A wafer robot of about 40 kg hangs on an upper bracket; this lower one steadies it and lets it be plumbed before everything is tightened. Indoors, 300 a year. Robot axis x = y = 0; z = 0 is 15 mm above the host's ledge.

- Host: two vertical M8 bolts at (146, ±59), in pads of the ledge that begin at x 138. Shims go on the pads. The bolts may sit up to 2 mm off along x when the robot is plumb.
- Robot frame: two flat seats at x 117, from |y| 38.5 to 88.5. M8 bolts come through them at y ±53, z -13, and reach 12 mm past the seat. Dowels of 5 mm at y ±65, z -13, stand out 7 mm.
- Between the seats, within |y| 38.5, the frame bulges out to x 139.
- Load: 800 N along x, either way, shared by the two host bolts.
- The host bolts' heads, 13 mm across, come from above.

The bracket has to reach round the frame's bulge, so it is a C: two arms 28 mm wide against the seats, joined by a strip that passes the bulge with 1.5 mm to spare. It is milled from 6061 plate, 26 mm thick, which centres the frame bolts at z -13, then tumbled and anodised.

The frame's M8 bolts get 13 mm of thread, more than the 12 mm they reach. One dowel sits in a round hole and locates; the other has a slot 1 mm longer, so the 130 mm between them needn't be exact.

The host bolts pass slots of 13 × 9 mm that run along x, so an M8 can sit 2.5 mm off either way. Each has a flat seat sunk 2 mm into the top. Friction holds the 400 N a bolt: at 5 kN of clamping, about 8 N m on the bolt, and 0.15 it is 750 N. They must not be tightened much further: over the slot a head bears on only about 22 mm², which makes 225 MPa at 5 kN, and 6061-T6 yields at about 275. Beyond x 135 the bracket is only 13 mm thick, which leaves 2 mm over the ledge for the shims.

Plumbing sets the place of that step. The pads shift with their bolts, so at 2 mm off they begin at x 136, and the thick part clears them by 1 mm; with the step at x 137 it would run 1 mm into them. The frame bolts' holes are therefore only 15 mm deep, and their points end at x 134, 1 mm short of the step. The 2 mm of hole beyond the thread is short for a tap's lead, so the thread is milled.

The part in FreeCAD (millimetres):

```python
"""Lower bracket."""

import FreeCAD as App
import Part
from FreeCAD import Vector
from math import radians, tan

SEAT_X = 117
MOUNT_BOLT_Y = 53
MOUNT_DOWEL_Y = 68
BRACKET_NECK, BRACKET_INNER = 46, (140.5, 39)
LOWER_BRACKET_X, LOWER_BRACKET_Y, LOWER_BRACKET_T, LOWER_BRACKET_STEP = 157, 74, 26, (135, 13)
MOUNT_X, MOUNT_Y = 146, 59
SLOT_W, SLOT_L, SLOT_SEAT, SLOT_SEAT_H = 9, 13, 14, 2
DOWEL_PLAY, DOWEL_SLOT = 0.03, 1  # how much wider, and how much longer, the dowel slot is than the dowel
THREAD = {8: (1.25, 6.8, 9)}
DRILL_POINT = 118
UP = Vector(0, 0, 1)
EAST = Vector(1, 0, 0)


def both(*spots):
    """Each spot and its mirror image across the x axis."""
    return [(x, side * y) for x, y in spots for side in (1, -1)]


def drill(at, d, depth, tap=0, thread=0):
    """A blind hole going east from the seat, with its drill point and any thread."""
    point = d / 2 / tan(radians(DRILL_POINT / 2))
    start = at - EAST * 0.4
    hole = Part.makeCylinder(d / 2, depth + 0.4, start, EAST)
    hole = hole.fuse(Part.makeCone(d / 2, 0, point, at + EAST * depth, EAST))
    if tap:
        hole = hole.fuse(Part.makeCylinder(tap / 2, thread + 0.4, start, EAST))
    return hole


def slot(length, width, height):
    r = width / 2
    c = length / 2 - r
    oblong = Part.Wire([
        Part.LineSegment(Vector(-c, -r, 0), Vector(c, -r, 0)).toShape(),
        Part.Arc(Vector(c, -r, 0), Vector(c + r, 0, 0), Vector(c, r, 0)).toShape(),
        Part.LineSegment(Vector(c, r, 0), Vector(-c, r, 0)).toShape(),
        Part.Arc(Vector(-c, r, 0), Vector(-c - r, 0, 0), Vector(-c, -r, 0)).toShape(),
    ])
    return Part.Face(oblong).extrude(UP * height)


def dowel_slot(at, d, depth):
    """The second hole of a pair of dowels, drawn out toward the first: the first locates, and this one only sets the angle."""
    oblong = slot(d + DOWEL_SLOT, d + DOWEL_PLAY, depth)
    # length along y, depth along x
    oblong.Placement = App.Placement(at, App.Rotation(Vector(0, 1, 0), Vector(0, 0, 1), EAST, "ZXY"))
    return oblong


def upright_edges(shape, x):
    return [e for e in shape.Edges if e.BoundBox.ZLength > LOWER_BRACKET_T - 1 and abs(e.CenterOfMass.x - x) < 0.01]


def bracket(reach, half, t):
    edge = [BRACKET_INNER, (SEAT_X, BRACKET_NECK), (SEAT_X, half), (reach, half)]
    points = [Vector(x, -y, -t) for x, y in edge] + [Vector(x, y, -t) for x, y in edge[::-1]]
    body = Part.Face(Part.makePolygon(points + points[:1])).extrude(UP * t)
    body = body.makeFillet(6, upright_edges(body, BRACKET_INNER[0]))
    return body.makeFillet(4, upright_edges(body, reach))


part = bracket(LOWER_BRACKET_X, LOWER_BRACKET_Y, LOWER_BRACKET_T)
part = part.cut(Part.makeBox(40, 2 * LOWER_BRACKET_Y + 2, LOWER_BRACKET_T,
                             Vector(LOWER_BRACKET_STEP[0], -LOWER_BRACKET_Y - 1, -LOWER_BRACKET_STEP[1] - LOWER_BRACKET_T)))

for x, y in both((MOUNT_X, MOUNT_Y)):
    part = part.cut(slot(SLOT_L, SLOT_W, LOWER_BRACKET_T).translated(Vector(x, y, -LOWER_BRACKET_T)))
    part = part.cut(slot(SLOT_L + SLOT_SEAT - SLOT_W, SLOT_SEAT, SLOT_SEAT_H).translated(Vector(x, y, -SLOT_SEAT_H)))

# spine bolts: milled threads; the points end 1 short of the step
for _, y in both((SEAT_X, MOUNT_BOLT_Y)):
    part = part.cut(drill(Vector(SEAT_X, y, -LOWER_BRACKET_T / 2), THREAD[8][1], 15, tap=8, thread=13))

# dowels
for _, y in both((SEAT_X, MOUNT_DOWEL_Y - 3)):
    part = part.cut(drill(Vector(SEAT_X, y, -LOWER_BRACKET_T / 2), 5, 8))
part = part.cut(dowel_slot(Vector(SEAT_X, -(MOUNT_DOWEL_Y - 3), -LOWER_BRACKET_T / 2), 5, 8))

result = part.removeSplitter()
Part.show(result)
```
